- Conductor from a ring switch's front pole down to its cable bushing, inside an SF6 tank.
- Datum: u from the bay's middle, y back from the unit's front, z above the floor.
- Top: the switch contact's rear face at y 280, with M8 threads at u 34, z 948 and 928.
- Foot: the bushing's end face at y 610, with an M8 thread at u -95, z 538.
- An insulating tie to the next phase has its underside at z 703 and a 9 mm hole at u -83, y 530. Its screw comes from above.
- Earthed ribs: one on the side wall reaches u -138 between z 625 and 685; one on the tank's floor reaches z 642.
- The next phase's bar, 32 mm wide, runs back at u 0.
- Keep 38 mm of gas to earth and between phases.
- 630 A at 40 °C, 25 kA for 1 s, 63 kA peak.
- 1,200 a year.

The two ends lie 330 mm apart in depth and 129 mm sideways, with earthed ribs between. I cut the sideways steps into the flat outline, so a laser-cut copper strip needs only two square bends, 10 mm inside.

- **Section:** 32 × 8 mm gives 630 / 256 = 2.5 A/mm², and 3.3 beside the tie's hole.
- **Run back:** its underside at z 695 stays 53 mm above the floor's rib.
- **Passing the side rib:** the bar runs at u -83, which leaves 39 mm. Straight above the bushing, at u -95, only 27 mm would be left. It steps across to the bushing below the rib. Towards the next phase 51 mm remain.
- **Fault force:** the two runs are 83 mm apart, so 63 kA loads them with 0.87 × 0.2 × 63² / 83 = 8.3 N/mm. The tie takes this. Its hole is tapped M8 in the bar, so no nut is needed underneath.

The edges are polished and the end corners rounded to 8 mm against field peaks. Silver plating serves the bolted joints.

The model, in CadQuery:

```python
"""Front dropper."""

import math
import cadquery as cq

DEPTH = 725
BAY_PITCH = 328
CLEAR = {3: 3.4, 4: 4.5, 5: 5.5, 6: 6.6, 8: 9, 10: 11, 12: 13.5}  # clearance holes by thread
PORT_PITCH = 115
PORT_MID = 381
PORT_Y = [PORT_MID + i * PORT_PITCH for i in (-1, 0, 1)]
SHAFT_Z = 1085
SWITCH_U = 34
BUSBAR = (828, 40, 8)
CONTACT_T = 10
POLE_Y = [y + (BUSBAR[2] + CONTACT_T) / 2 for y in PORT_Y]
DROPPER_SCREW_V = (-137, -157)
DROPPER_TOP = -127
PHASE_U, BUSHING_Z, TERMINAL_Y = (-95, 0, 95), 538, 610
DROPPER = (32, 8)
RUN_Z, RUN_U = 695, (PHASE_U[0] + 12, PHASE_U[1])  # where the front and middle droppers run back, clear of the side rib
BRACE_Y = 530


def outline(plane, *points):
    """A closed wire through (u, v, corner radius), starting at a sharp corner."""
    wire = cq.Workplane(plane).moveTo(*points[0][:2])
    for before, here, after in zip(points, points[1:], points[2:] + points[:1]):
        corner, radius = cq.Vector(*here[:2]), here[2]
        if not radius:
            wire = wire.lineTo(corner.x, corner.y)
            continue
        back = (cq.Vector(*before[:2]) - corner).normalized()
        on = (cq.Vector(*after[:2]) - corner).normalized()
        half = back.getAngle(on) / 2
        leg, rise = radius / math.tan(half), radius / math.sin(half) - radius
        first, middle, last = corner + back * leg, corner + (back + on).normalized() * rise, corner + on * leg
        wire = wire.lineTo(first.x, first.y).threePointArc((middle.x, middle.y), (last.x, last.y))
    return wire.close()


def folded(plane, thick, *points, radius, shift=0):
    """The section of a bent sheet: the points follow one face, the metal lies to their left."""
    ways = [(cq.Vector(*b) - cq.Vector(*a)).normalized() for a, b in zip(points, points[1:])]
    right, left = [], []
    for point, before, after in zip(points, ways[:1] + ways, ways + ways[-1:]):
        mitre = cq.Vector(-before.y - after.y, before.x + after.x) * (1 / (1 + before.dot(after)))
        turn = before.cross(after).z
        radii = (0, 0) if abs(turn) < 1e-9 else (radius + thick, radius) if turn > 0 else (radius, radius + thick)
        for face, off, r in ((right, shift, radii[0]), (left, shift + thick, radii[1])):
            face.append((point[0] + mitre.x * off, point[1] + mitre.y * off, r))
    return outline(plane, *right, *left[::-1])


def band(plane, wide, *points, radius=10):
    """A strip of even width about a line."""
    return folded(plane, wide, *points, radius=radius, shift=-wide / 2)


# The bar from a ring switch's lower contact back along RUN_Z and down to its bushing
(wide, thick), top, start = DROPPER, SHAFT_Z + DROPPER_TOP, POLE_Y[0] + CONTACT_T / 2
end = (PHASE_U[0], BUSHING_Z - wide / 2)
# its middle as seen from the front
route = [(SWITCH_U, top), (SWITCH_U, 900), (RUN_U[0], 750), (RUN_U[0], 610), (PHASE_U[0], 570), end]

sheet = folded(
    "YZ", thick, (start, top), (start, RUN_Z), (TERMINAL_Y, RUN_Z), (TERMINAL_Y, end[1]),
    radius=math.ceil(1.25 * thick),
).extrude(BAY_PITCH / 2, both=True)

bar = (
    sheet.intersect(band("XZ", wide, *route).extrude(-DEPTH))
    .edges("|Y").edges("<Z or >Z").fillet(8)
)

switch_holes = (
    cq.Workplane("XZ", origin=(0, start, 0))
    .pushPoints([(SWITCH_U, SHAFT_Z + v) for v in DROPPER_SCREW_V])
    .circle(CLEAR[8] / 2)
    .extrude(-thick)
)
bushing_hole = (
    cq.Workplane("XZ", origin=(end[0], TERMINAL_Y, BUSHING_Z))
    .circle(CLEAR[8] / 2)
    .extrude(-thick)
)
brace_hole = cq.Workplane("XY", origin=(RUN_U[0], BRACE_Y, RUN_Z)).circle(8 / 2).extrude(thick)  # M8 for the brace

result = bar.cut(switch_holes).cut(bushing_hole).cut(brace_hole)
```
